- Safety shutter in a 1000 V DC surge cartridge. When a solder joint melts, it turns between the parted contacts, and it shows red.
- Datum: pivot axis on the carrier's face; y, z in that face, x towards the cover; mm. Post: diameter 2.75, 4.3 high. Cover at x 4.7 by the pivot.
- Live pad: diameter 5.5 at (−11, −11), flush, in a hole of diameter 7.
- Contact leaf: 10 wide, on the pad. It rises at 30° from y −8.1 to 1.5 higher and bars the way until the joint melts.
- Spring: eye 1.8, from a pin at (−12.5, 16.3); about 2.7 N set, 1 N tripped.
- Stop wall: y −20.6, after 55° of turn towards the pad.
- Room to turn: carrier's floor at z −23.3; a boss from y 15.25 on, below z −16; cover's top at z 19.9 over the pivot.
- Window: 8.6 × 2.6 visible, long side along x, centred at x −3.2, y 12, above z 17. The carrier's round top under it has radius 18.1.
- 300,000 a year; 138 °C, brief arc.

Heat and arc call for PBT-GF30 V0, here in red so that the flag needs no label. The shape opens along the pivot, so a straight-pull mould makes it.

The shield is a 1 mm sector of 23.1 mm radius. The pad's centre lies 15.6 mm from the pivot, so the shield covers the hole with several millimetres to spare. A wall along its rim, 4.4 mm high, makes an arc climb as well, for about 13 mm of air in all.

The leading edge is a 30° wedge that matches the leaf and helps to lift it. A flat on the shield meets the stop wall squarely after 55°.

The spring's pin sits on a 7 mm crank. It gives 2.7 N × 6.9 mm = 19 N·mm at the start, and it still pulls at the end.

The flag is a curved strip of 19.5 mm radius that passes over the carrier's round top. It reaches 7.7 mm back from the shield, so that flag and plate together fill the window.

The part in build123d (millimetres):

```python
"""Shutter. Arc shield with a wedge edge, a wall along its rim, crank pin and red flag, about its pivot.
Drawn set, with its back at x 0, which runs 0.1 off the carrier's face.
Tripped, it leaves 13 of air round its edges between pad and leaf."""

from math import cos, radians, sin, tan
from build123d import *

DRAFT = 0.5
PLAY = 0.1
SUB, ASIDE = Mode.SUBTRACT, Mode.PRIVATE
POCKET = 35.2
WEB_X = 2
WEB_T = 1.2
RIM_X = 7.5
FACE_X = WEB_X + WEB_T
JOGGLE_Y = -5.1
WEDGE = 30
PIVOT, PIVOT_D, TRIP = (3, 45), 3, 55
SHUTTER_T, SHIELD_R, SHIELD_Y, FLAG_R, FLAG_W, FLAG_ANGLES = 1, 23.1, 15, 19.5, 9, (102, 121)
CRANK_R = 7
CRANK_ANGLE = 205
PIN_D = 1.8


def polar(r, angle):
    return Vector(r * cos(radians(angle)), r * sin(radians(angle)))


def both(half):
    return -half, half


def patch(u, v, mode=Mode.ADD):
    """A rectangle between two sizes on each axis of the sketch."""
    with Locations((sum(u) / 2, sum(v) / 2)):
        Rectangle(abs(u[1] - u[0]), abs(v[1] - v[0]), mode=mode)


def prism(plane, points, span):
    """An outline, extruded between two distances from its plane."""
    with BuildPart() as part:
        with BuildSketch(plane.offset(span[0])):
            Polygon(*points, align=None)
        extrude(amount=span[1] - span[0], dir=plane.z_dir)
    return part.part


def drafted(plane, outline, depth, taper=DRAFT):
    """A sketch, extruded from a plane so that it narrows; a negative depth goes behind the plane."""
    with BuildPart() as part:
        extrude(outline.sketch_local, abs(depth), taper=taper)
    return plane * (part.part if depth > 0 else part.part.mirror(Plane.XY))


heel = JOGGLE_Y - PIVOT[0] + PLAY / tan(radians(WEDGE))
lead = heel + 0.5 / tan(radians(WEDGE))
sector = [(0, 0), *[tuple(polar(2 * FLAG_R, a))[:2] for a in FLAG_ANGLES]]
height = RIM_X - FACE_X + PLAY  # the cover keeps the hub on its post
with BuildPart() as part:
    with BuildSketch(Plane.YZ):
        Circle(SHIELD_R)
        patch((lead, SHIELD_Y), (-SHIELD_R, 0), Mode.INTERSECT)
        with Locations(Rot(0, 0, TRIP)):  # this flat meets the carrier's end wall
            patch((-2 * SHIELD_R, -POCKET / 2 - PIVOT[0]), both(SHIELD_R), SUB)
    extrude(amount=height, taper=DRAFT)
    with BuildSketch(mode=ASIDE) as inside:
        Circle(SHIELD_R - SHUTTER_T)
    add(drafted(Plane.YZ.offset(height), inside, SHUTTER_T - height), mode=SUB)
    add(prism(Plane.XY, [(0, heel), (height, heel), (height, heel + height / tan(radians(WEDGE)))], (-SHIELD_R, 0)), mode=SUB)
    with BuildSketch(Plane.YZ):
        Circle(FLAG_R)
        Polygon(*sector[:2], polar(FLAG_R + PLAY, FLAG_ANGLES[1]), (2 - CRANK_R, 0), align=None, mode=Mode.INTERSECT)
        Circle(CRANK_R - 1)
        with Locations(polar(CRANK_R / 2, CRANK_ANGLE)):
            SlotCenterToCenter(CRANK_R, 4, rotation=CRANK_ANGLE)
    extrude(amount=SHUTTER_T)
    with BuildSketch(mode=ASIDE) as flag:
        Circle(FLAG_R)
        Circle(FLAG_R - SHUTTER_T, mode=SUB)
        Polygon(*sector, align=None, mode=Mode.INTERSECT)
    add(drafted(Plane.YZ, flag, -FLAG_W / 2 - FACE_X))
    with BuildSketch(Plane.YZ):
        Circle(PIVOT_D / 2 + 1.1)
        with Locations(polar(CRANK_R, CRANK_ANGLE)):
            Circle(PIN_D / 2)
    extrude(amount=height, taper=DRAFT)
    with Locations(Plane.YZ):
        Hole(PIVOT_D / 2)

result = part.part
```
